This shaft carries the drive for a robot's hand from a motor behind the elbow to a mitre gear in the wrist. It runs inside a tube with a 20 mm bore and is pushed in from the front.

Datum: the point where the mitre gears' axes cross.
- Ahead of it: gear, 15 mm bore, from 22 to 40 mm, with a 5 mm key; ball bearing 15 × 32 × 9 from 40 to 49 mm.
- Behind it: lip seal for a 16 mm shaft at 86 to 90 mm; needle bearings without inner rings, 16 mm bore, at 90 to 106 and 855 to 871 mm; keyed clamping hub, 15 mm bore, from 873 to 898 mm.
- Torque 5 N m, 12 N m at peak; 3,100 rpm.
- Oil at the front, grease in the needles.
- 500 a year.

The needles and the seal run straight on the shaft, so their tracks must be hard and ground. Shaft steel is sold that way in 16 mm bar. I buy it, and only turn the ends and mill two keyways.

The rear end is 15 mm for the clamping hub, with a short cone up to 16 mm, so it slides through seal and needles without cutting them. At the front a 15 mm journal begins at 22 mm. The gear rests on the small step there, the bearing follows, and a circlip groove at 49 mm holds both. The whole shaft is 950 mm long.

Torsion is slight: 12 N m gives 35 MPa even if only the 12 mm left under the keyways counts. Whirling matters more. Over the 765 mm between the needles the critical speed is 3,300 rpm with free ends and 5,150 with the front clamped. The ball bearing ahead clamps it largely, but a run-up test must show the margin.

The part in build123d (millimetres):

```python
"""Twist shaft."""

import math
from collections import namedtuple
from functools import cache
from build123d import *

FOREARM_L = 820
JOURNAL_FIT = 0.01
PITCH = {3: 0.5, 4: 0.7, 5: 0.8, 6: 1, 8: 1.25, 10: 1.5, 12: 1.75, 14: 1.5, 16: 2, 20: 2.5, 23: 1, 25: 1.5, 40: 1.5}
TAP_DRILL = {3: 2.5, 4: 3.3, 5: 4.2, 6: 5, 8: 6.8, 10: 8.5, 12: 10.2, 14: 12.5, 16: 14, 20: 17.5, 25: 23.5}
WAYS = {"+X": (1, 0, 0), "-X": (-1, 0, 0), "+Y": (0, 1, 0), "-Y": (0, -1, 0), "+Z": (0, 0, 1), "-Z": (0, 0, -1)}
Bore = namedtuple("Bore", "plane d depth cored lead", defaults=(0, 1))
Groove = namedtuple("Groove", "plane d width bore")
Holes = namedtuple("Holes", "kind plane points d depth through sink above")
Keyway = namedtuple("Keyway", "d start key")
Track = namedtuple("Track", "plane r width half_angle depth")
Notch = namedtuple("Notch", "plane length")


def facing(way, x=0, y=0, z=0):
    return Plane((x, y, z), x_dir=(0, 1, 0) if "X" in way else (1, 0, 0), z_dir=WAYS[way])


def polar(r, angle):
    return r * math.cos(math.radians(angle)), r * math.sin(math.radians(angle))


def ring(d, count, first=0):
    return tuple(polar(d / 2, first + 360 * k / count) for k in range(count))


Motor = namedtuple("Motor", "square body length cap_d cap_l spigot flange m bolts shaft_d shaft_l")
WRIST_MOTOR = Motor(108, 106, 140, 92, 32, 95, 10, 8, ring(115, 4, 45), 24, 55)
BEARINGS = {6002: (15, 32, 9), 6003: (17, 35, 10), 6818: (90, 115, 13), 6906: (30, 47, 9), 6907: (35, 55, 10), 6909: (45, 68, 12)}
B6002, B6003, B6818, B6906, B6907, B6909 = BEARINGS.values()
CLIP = {14: (13.4, 1, 1.1, 18), 15: (14.3, 1, 1.1, 19), 17: (16.2, 1, 1.1, 21), 28: (26.6, 1.5, 1.6, 33), 30: (28.6, 1.5, 1.6, 35), 42: (39.5, 1.75, 1.85, 48),
        45: (42.5, 1.75, 1.85, 51), 32: (33.7, 1.2, 1.3, 28), 35: (37, 1.5, 1.6, 30), 47: (49.5, 1.75, 1.85, 41.5), 68: (71, 2.5, 2.65, 60)}
Key = namedtuple("Key", "height length seat hub")
KEY_W = 5
KEY = Key(5, 16, 3, 2.3)
MITRE_TOE = 22
MITRE_BACK = 40
NOTCH_DEPTH = 1.5


def clip_groove(seat, z, side):
    """z of the two flanks of a groove. Its ring lies against the second, and holds a face at z."""
    _, thickness, width, _ = CLIP[seat]
    return z + side * (thickness - width), z + side * thickness


ARM_REAR = -195
MOTOR_PLATE_T = 12
SPACER_L = 132
CROSS6_X = -190
Turned = namedtuple("Turned", "outside inside clips cuts edge leads", defaults=((), (), (), 0.5, ()))
LEAD_SLOPE = 3
MOTOR_X = ARM_REAR - MOTOR_PLATE_T
TWIST_MOTOR_X = MOTOR_X - SPACER_L
COUPLING_HUB = 25
COUPLING_GAP = 16
COUPLING_X = TWIST_MOTOR_X + WRIST_MOTOR.shaft_l + COUPLING_GAP / 2
APEX6 = FOREARM_L + CROSS6_X
TWIST_END = COUPLING_X + COUPLING_GAP / 2 - APEX6
TWIST_SHAFT = Turned(((15, TWIST_END, TWIST_END + COUPLING_HUB), (16, TWIST_END + COUPLING_HUB, MITRE_TOE), (15 + JOURNAL_FIT, MITRE_TOE, MITRE_BACK + B6002[2] + 3)), (),
                     ((15, MITRE_BACK + B6002[2], 1),), (Keyway(15, MITRE_TOE + 1, KEY), Keyway(15, TWIST_END + 4, KEY)), leads=((TWIST_END + COUPLING_HUB, 0.5),))


def half_section(*points):
    """Half a section for a revolve about Z: corners (r, z), or (r, z, fillet radius)."""
    with BuildSketch() as sketch:
        with BuildLine():
            Polyline(*[p[:2] for p in points], close=True)
        make_face()
        for r, z, radius in (p for p in points if len(p) == 3):
            fillet(sketch.vertices().sort_by_distance((r, z, 0))[0], radius)
    return Plane.XZ * sketch.sketch


def spun(plane, *points):
    """A body of revolution about the plane's normal."""
    return plane * Solid.revolve(half_section(*points).face(), 360, Axis.Z)


def rod(plane, d, start, end):
    return Solid.make_cylinder(d / 2, end - start, plane.offset(start))


def band(circles):
    """The outline of a taut band round circles (x, y, r), listed anticlockwise."""
    normals = []
    for (x, y, r), (u, v, s) in zip(circles, circles[1:] + circles[:1]):
        normals.append(math.degrees(math.atan2(v - y, u - x) - math.acos((r - s) / math.hypot(u - x, v - y))))
    edges = []
    for k, (x, y, r) in enumerate(circles):
        start, sweep_angle = normals[k - 1], (normals[k] - normals[k - 1]) % 360
        u, v, s = circles[(k + 1) % len(circles)]
        arc = [Vector(x, y) + Vector(polar(r, start + sweep_angle * t)) for t in (0, 0.5, 1)]
        edges += [Edge.make_three_point_arc(*arc), Edge.make_line(arc[2], Vector(u, v) + Vector(polar(s, normals[k])))]
    return Wire(edges)


def track_outline(track, width):
    """A curved slot with round ends along a track's middle line."""
    r, turn, half = track.r, track.half_angle, width / 2
    ends = [Vector(polar(r, way * turn)) + Vector(polar(half, way * (turn + 90))) for way in (1, -1)]
    points = [*(polar(r + half, angle) for angle in (-turn, 0, turn)), ends[0], *(polar(r - half, angle) for angle in (turn, 0, -turn)), ends[1]]
    return Wire([Edge.make_three_point_arc(*(points + points)[k:k + 3]) for k in range(0, 8, 2)])


def drill_size(holes):
    """Diameter and depth of the drill that opens these holes."""
    if holes.kind == "tap":
        return TAP_DRILL[holes.d], holes.depth + (0 if holes.through else 2 * PITCH[holes.d])
    if holes.kind in ("ream", "pin"):
        return holes.d - (0.2 if holes.d < 13 else 0.5), holes.depth + (holes.kind == "ream" and not holes.through)
    return holes.d, holes.depth


def machine(*features):
    """Cuts features into the part that is being built."""
    for f in features:
        if isinstance(f, Holes):
            d, depth = drill_size(f)
            steps = [(f.sink / 2, f.above + 0.5), (f.sink / 2, 0), (f.d / 2, 0)] if f.sink else [(f.d / 2, f.above + 0.5)]
            steps += [(f.d / 2, -f.depth - 0.5 * f.through)] + ([(d / 2, -f.depth), (d / 2, -depth)] if depth > f.depth else [])
            hole = spun(Plane.XY, (0, steps[0][1]), *steps, (0, steps[-1][1]))
            cutter = [f.plane * Pos(x, y) * hole for x, y in f.points]
        elif isinstance(f, Bore):
            mouth = [(f.d / 2 + f.lead, 0), (f.d / 2, -f.lead)] if f.lead else [(f.d / 2, 0)]
            cutter = spun(f.plane, (0, 0), *mouth, (f.d / 2, -f.depth), (0, -f.depth))
        elif isinstance(f, Groove):
            cutter = rod(f.plane, f.d, 0, f.width)
        elif isinstance(f, Keyway):
            slot = Face(band(((0, f.start + KEY_W / 2, KEY_W / 2), (0, f.start + f.key.length - KEY_W / 2, KEY_W / 2))))
            cutter = facing("+X", f.d / 2 - f.key.seat) * Solid.extrude(slot, (0, 0, f.key.seat + 1))
        elif isinstance(f, Track):
            cutter = f.plane * Solid.extrude(Face(track_outline(f, f.width)), (0, 0, f.depth))
        elif isinstance(f, Notch):
            rims = [Pos(0, 0, r - NOTCH_DEPTH) * band(((f.length / 2, 0, r), (-f.length / 2, 0, r))) for r in (0.05, 2 * NOTCH_DEPTH)]
            cutter = f.plane * Solid.make_loft(rims, ruled=True)
        elif f.length:
            cutter = f.plane * Solid.extrude(Face(band(((f.length / 2, 0, f.d / 2), (-f.length / 2, 0, f.d / 2)))), (0, 0, f.stock + 1))
        else:
            cutter = spun(f.plane, (f.cored / 2, 0), (f.d / 2, 0), (f.d / 2, f.stock + 1), (f.cored / 2, f.stock + 1))
        add(cutter, mode=Mode.SUBTRACT)


def stepped(steps, edge, inside=False, leads=()):
    """The outline (r, z) along steps, with its lead-in cones, every other corner that stands out by more than twice edge chamfered, and a slight step tapered."""
    way, points = -1 if inside else 1, []
    for k, (d, start, end) in enumerate(steps):
        for z, next_k, along in ((start, k - 1, 1), (end, k + 1, -1)):
            rise = way * (d - steps[next_k][0]) / 2 if 0 <= next_k < len(steps) else math.inf
            corner = [(d / 2 - way * edge, z), (d / 2, z + along * edge)] if d and rise > 2 * edge else [(d / 2, z)]
            if rise > 0 and (lead := dict(leads).get(z)):
                corner = [(d / 2 - lead, z), (d / 2, z + along * lead * LEAD_SLOPE)]
            points += [(d / 2, z + along * edge)] if -0.1 < rise < 0 else corner[::along]
    return list(dict.fromkeys(points))


def turn(piece):
    """Revolves a turned piece into the part that is being built, and cuts its circlip grooves, keyways and holes."""
    inside = piece.inside or ((0, piece.outside[0][1], piece.outside[-1][2]),)
    revolve(half_section(*stepped(piece.outside, piece.edge, leads=piece.leads), *stepped(inside, piece.edge, True)[::-1]), Axis.Z)
    for seat, z, side in piece.clips:
        (groove, _, _, free), (near, far) = CLIP[seat], clip_groove(seat, z, side)
        mouth = seat + math.copysign(0.2, free - seat)
        revolve(half_section((groove / 2, near), (mouth / 2, near), (mouth / 2, far), (groove / 2, far)), Axis.Z, mode=Mode.SUBTRACT)
    machine(*piece.cuts)


@cache
def make_twist_shaft():
    with BuildPart() as part:
        turn(TWIST_SHAFT)
    return part.part


result = make_twist_shaft()
```
